- One at each end of a 17 kg petrol generator set; it joins the crankcase to two feet on rubber buffers.
- Datum: the crankshaft's axis, y across and z up, on the flat end of the crankcase.
- Crankcase: four M8 threads at y ±63, z 30 and y ±50, z -50. A round nose of 100 mm diameter stands out through the middle. The generator or pump on it stays fitted, so the plate must come on from below.
- Feet: 34 mm wide, centred at y ±128, undersides at z -97. Each has two M5 threads, 9 mm either side of its centre, at z -89.
- The buffers' axes are 30 mm out from the plate's outer face.
- At the heavier end a 3 g landing loads each foot with 190 N.
- Engine heat, vibration, oil. 80 a year.

All the joints lie in one plane, so this can be a flat plate. I laser-cut it from 6 mm 6061-T6; the small holes for the feet are drilled in a jig.

As the nose cannot be threaded through a closed ring, the plate is a yoke, open at the top. Its 104 mm gap leaves 2 mm each side. A 19 mm band passes under the nose and ties both halves, and the arms spread to 145 mm either side to reach the feet.

The offset buffer bends the plate out of its plane. 190 N at 33 mm from mid-plane is 6.3 N m. Counting only the foot's 34 mm width less two 5.5 mm holes, the section modulus is 138 mm³ and the stress 45 MPa. That is low for 6061, which is right for a part that shakes all day. Two 28 mm holes save some weight.

CAD program (CadQuery, mm):

```python
"""Cradle plate, drawn flat: x here is the brief's y, y is its z, and z runs outward from the end of the crankcase."""

import cadquery as cq

CRADLE_T = 6
CRADLE_FOOT_Z = -97
FOOT_Y = 128
FOOT = (44, 34, 16)
FOOT_SCREW = 9
FOOT_SCREWS = [(a * FOOT_Y + b * FOOT_SCREW, CRADLE_FOOT_Z + FOOT[2] / 2) for a in (-1, 1) for b in (-1, 1)]
CRADLE_BOLTS = [(s * y, z) for s in (-1, 1) for y, z in ((63, 30), (50, -50))]
CLEAR = {3: 3.4, 4: 4.5, 5: 5.5, 6: 6.6, 8: 9}

foot, reach = CRADLE_FOOT_Z, FOOT_Y + FOOT[1] / 2
# Corners of the right half: x, y and rounding radius
half = [
    (60, foot + 26, 20),
    (reach - 44, foot, 3),
    (reach, foot, 3),
    (reach, foot + 22, 12),
    (77, 50, 6),
    (52, 50, 3),
]
right = [(x, y) for x, y, _ in half] + [(52, 0)]
left = [(-x, y) for x, y in reversed(right)]

plate = (
    cq.Workplane("XY")
    .polyline(left + right)
    .threePointArc((0, -52), (-52, 0))
    .close()
    .extrude(CRADLE_T)
)
for x, y, radius in half:
    for side in (-1, 1):
        corner = cq.selectors.NearestToPointSelector((side * x, y, CRADLE_T / 2))
        plate = plate.edges("|Z").edges(corner).fillet(radius)

result = (
    plate.faces(">Z")
    .workplane(origin=(0, 0, 0))
    .pushPoints(CRADLE_BOLTS)
    .hole(CLEAR[8])
    .faces(">Z")
    .workplane(origin=(0, 0, 0))
    .pushPoints([(-88, -42), (88, -42)])
    .hole(2 * 14)
    .faces(">Z")
    .workplane(origin=(0, 0, 0))
    .pushPoints(FOOT_SCREWS)
    .hole(CLEAR[5])
)
```
